We need a cover for a motor driver board whose plugs can be pulled without opening it. The transistors get warm, so let air out. Datum: middle of the housing on the robot's deck, x forward, z up.

- Base: 49 × 45, corners 1, rim at z 8.5. Four 2.2 mm tapping screws rise from it to z 16 at (±21, ±23).
- Board: 44 × 40, corners cut by 3, top at z 13.
- Sockets and plugs, x by y: two of 5.2 × 10.2 at (−12.8, ±7.5), one of 9.7 × 9.8 at (16.8, −7.5), one of 6.4 × 13.3 at (16.8, 6).
- The lowest plug grip starts at z 23.7; stay below it.

It is handled indoors only. Two a year.

The top ends at z 23.5, just under the lowest grip, so every plug can be held from above. Two windows serve the four plugs: 7.4 mm wide at the rear and 11.4 at the front, both 27 long.

Air leaves through a scoop in each side, 3.5 mm deep, with three 2 mm vents. The ceiling is at z 18.4, which keeps 1.6 mm under the scoops and 5.4 mm over the board, except at the rear wall. Inside, the room is 45 × 41, half a millimetre round the board.

PA12 powder prints the scoops and the ceiling without supports. The corner bosses have 1.75 mm pilot holes, 9 deep, so the screws stop 1.5 mm short of the bottom. The upper rear wall is set in. Its foot is at z 13.4, only 0.4 mm over the rear 4 mm of the board, up to 15.3 mm either side of the middle; keep that strip free of parts.

CAD program (CadQuery, mm):

```python
"""Driver lid."""

import cadquery as cq

PILOT_22 = 1.75
CASE_L, CASE_W, CASE_H, CASE_SEAM, CASE_WALL = 49, 45, 23.5, 8.5, 2
CASE_ROOF = 18.4  # ceiling of the lid
CASE_BOSS_D = 6
CASE_BOSSES = [(x, y) for x in (-21, 21) for y in (-23, 23)]
REAR_WINDOW_X, FRONT_WINDOW_X, WINDOW_L = -12.8, 16.8, 27
CASE_WINDOWS = [(REAR_WINDOW_X, 7.4), (FRONT_WINDOW_X, 11.4)]  # x and width
SCOOP_DEPTH, VENTS, VENT_PITCH, VENT_W = 3.5, 3, 5, 2
DRIVER_CORNER = 3


def level(z):
    return cq.Workplane("XY", origin=(0, 0, z))


def case_room():
    """The room inside the driver's housing."""
    return (
        level(0)
        .rect(CASE_L - 2 * CASE_WALL, CASE_W - 2 * CASE_WALL)
        .extrude(CASE_ROOF)
        .edges("|Z")
        .chamfer(DRIVER_CORNER)
    )


rear, side_y = -CASE_L / 2, CASE_W / 2
seam = level(CASE_SEAM)
top = level(CASE_H)

lid = (
    seam.rect(CASE_L, CASE_W)
    .extrude(CASE_H - CASE_SEAM)
    .edges("|Z")
    .fillet(1)
    .faces(">Z")
    .edges()
    .fillet(0.6)
)
lid = lid.union(seam.pushPoints(CASE_BOSSES).circle((CASE_BOSS_D + 0.6) / 2).extrude(2.5))
lid = lid.union(
    seam.pushPoints(CASE_BOSSES).circle((CASE_BOSS_D - 0.8) / 2).extrude(CASE_H - CASE_SEAM - 0.6)
)
lid = lid.cut(case_room())

# the rear wall is set in above the board
lid = lid.union(
    level(CASE_ROOF - 5)
    .polyline([(rear, -18), (rear + 6.5, -11), (rear + 6.5, 11), (rear, 18)])
    .close()
    .extrude(5)
)
lid = lid.cut(
    top.polyline([(rear, -16), (rear + 4.5, -10), (rear + 4.5, 10), (rear, 16)])
    .close()
    .extrude(-8)
)

for side in (-1, 1):  # scoops with vents
    lid = lid.cut(
        top.polyline([(-14, side * side_y), (-5, side * 12), (5, side * 12), (14, side * side_y)])
        .close()
        .extrude(-SCOOP_DEPTH)
    )
    lid = lid.cut(
        cq.Workplane("XY", origin=(0, side * side_y, CASE_H - SCOOP_DEPTH))
        .rarray(VENT_PITCH, 1, VENTS, 1)
        .box(VENT_W, 10, 8)
    )

for x, width in CASE_WINDOWS:
    lid = lid.cut(seam.center(x, 0).rect(width, WINDOW_L).extrude(CASE_H - CASE_SEAM))
window_edges = [edge for wire in lid.faces(">Z").val().innerWires() for edge in wire.Edges()]
lid = lid.newObject(window_edges).fillet(0.6)

lid = lid.cut(seam.pushPoints(CASE_BOSSES).circle(PILOT_22 / 2).extrude(9))

result = lid
```
